Two alike cross walls close the ends of a delivery aircraft's cargo bay and tie its side frames together; 200 are needed a year. The frames' inner faces are 340 mm apart, and each takes two 4 mm rivets, 15 mm from the wall's bay side and 7.5 mm above and below the frames' mid-height, which is z = 0. The bay's liner is screwed on at x = 0 and ±100, z = -29, and at x = ±100, z = 54. The lower screws also carry the doors' sill: a 4 kg bag, 151 mm deep in a bay of 366 mm, can stand against one wall, and at 3 g puts 93 N on it. Rotor leads, 7 mm thick, run above the frames at z = 30 and turn inward close behind the rear wall, where a self-adhesive rubber angle strip, 8 x 3 mm, 1.5 mm thick and 30 mm long, covers the wall's upright edge on each side.

It is a light wall with most of its load along the bottom edge. One laser-cut blank of 1.5 mm 5052-H32 makes it, with a 25 x 30 mm tab bent at each end for the rivets.

Three windows of 88 x 60 mm take out the middle. They leave a bottom rail 20 mm high, which I let carry the bag alone: 47 N at each outer screw, 70 mm from the frame, is 3.3 N m on 100 mm³, or 33 MPa.

Above z = 20 the top corners are cut back from 163 to 155 mm, with a 4 mm radius in the corner, to give the leads room to turn in. That leaves a post 9 mm wide beside the window. The notch's own side is still a cut edge, which a swinging lead could chafe on, so the rear wall must not fly without its rubber strips; the edge runs straight for 30 mm, from z = 24 to 54, to take them.

The three lower screws pass through 3.4 mm holes into the sill. The two upper holes are 4.2 mm, for pressed-in M3 nuts.

CAD program (FreeCAD, mm):

```python
"""Bulkhead. Its face toward the bay lies on y = 0; the tabs point to +y. Its top corners are notched for the rotors' leads."""

import math

import FreeCAD as App
import Part
from FreeCAD import Vector

SIDES = (-1, 1)  # left, right
M3_HOLE = 3.4
RIVET_HOLE = 4.1
CLINCH_M3 = 4.2
DECK_T = 1.5
FRAME_X = 170
BULKHEAD_W, BULKHEAD_Z, BULKHEAD_TAB, BULKHEAD_RIVETS = 326, (-37, 60), (25, 30), (15, 15)
BULKHEAD_NOTCH = (155, 20, 4)
LINER_SCREWS = ((-100, -29), (0, -29), (100, -29), (-100, 54), (100, 54))


def rounded(points):
    """A polygon of (x, y, corner radius) points."""
    corners = [Vector(x, y, 0) for x, y, radius in points]
    spans = []
    for i, corner in enumerate(corners):
        radius = points[i][2]
        if not radius:
            spans.append((corner,))
            continue
        back = (corners[i - 1] - corner).normalize()
        ahead = (corners[(i + 1) % len(corners)] - corner).normalize()
        half_angle = back.getAngle(ahead) / 2
        reach = radius / math.tan(half_angle)
        middle = (back + ahead).normalize() * (radius / math.sin(half_angle) - radius)
        spans.append((corner + back * reach, corner + middle, corner + ahead * reach))
    edges = []
    for i, span in enumerate(spans):
        edges.append(Part.LineSegment(spans[i - 1][-1], span[0]).toShape())
        if len(span) == 3:
            edges.append(Part.Arc(*span).toShape())
    return Part.Face(Part.Wire(edges))


def symmetric(half):
    return rounded(half + [(-x, y, r) for x, y, r in half[::-1]])


def channel(width, depth, t):
    """Sheet bent to a U with an inside radius of one thickness: its back on y = 0, its legs toward +y."""
    a, b = width / 2, width / 2 - t
    return rounded([(-a, depth, 0), (-a, 0, 2 * t), (a, 0, 2 * t), (a, depth, 0), (b, depth, 0), (b, t, t), (-b, t, t), (-b, depth, 0)])


def sheet(face):
    """A face drawn in x and y, stood up in x and z and given the sheet's thickness toward +y."""
    return face.rotated(Vector(0, 0, 0), Vector(1, 0, 0), 90).extrude(Vector(0, DECK_T, 0))


side, (low, high), (edge, floor, r) = BULKHEAD_W / 2, BULKHEAD_Z, BULKHEAD_NOTCH
tabs = channel(2 * FRAME_X, BULKHEAD_TAB[0], DECK_T)
tabs = tabs.translated(Vector(0, 0, -BULKHEAD_TAB[1] / 2)).extrude(Vector(0, 0, BULKHEAD_TAB[1]))
plate = sheet(symmetric([(side, low, 6), (side, floor, 2), (edge, floor, r), (edge, high, 6)]))
bulkhead = tabs.fuse(plate).removeSplitter()

window = sheet(symmetric([(88 / 2, -60 / 2, 14), (88 / 2, 60 / 2, 14)]))
cuts = [window.translated(Vector(x, 0, 13)) for x in (-102, 0, 102)]
for x, z in LINER_SCREWS[:3]:
    cuts.append(Part.makeCylinder(M3_HOLE / 2, DECK_T, Vector(x, 0, z), Vector(0, 1, 0)))
for x, z in LINER_SCREWS[3:]:
    cuts.append(Part.makeCylinder(CLINCH_M3 / 2, DECK_T, Vector(x, 0, z), Vector(0, 1, 0)))
for s in SIDES:
    start = Vector(-FRAME_X - 1, BULKHEAD_RIVETS[0], s * BULKHEAD_RIVETS[1] / 2)
    cuts.append(Part.makeCylinder(RIVET_HOLE / 2, 2 * FRAME_X + 2, start, Vector(1, 0, 0)))

result = bulkhead.cut(cuts)
Part.show(result)
```
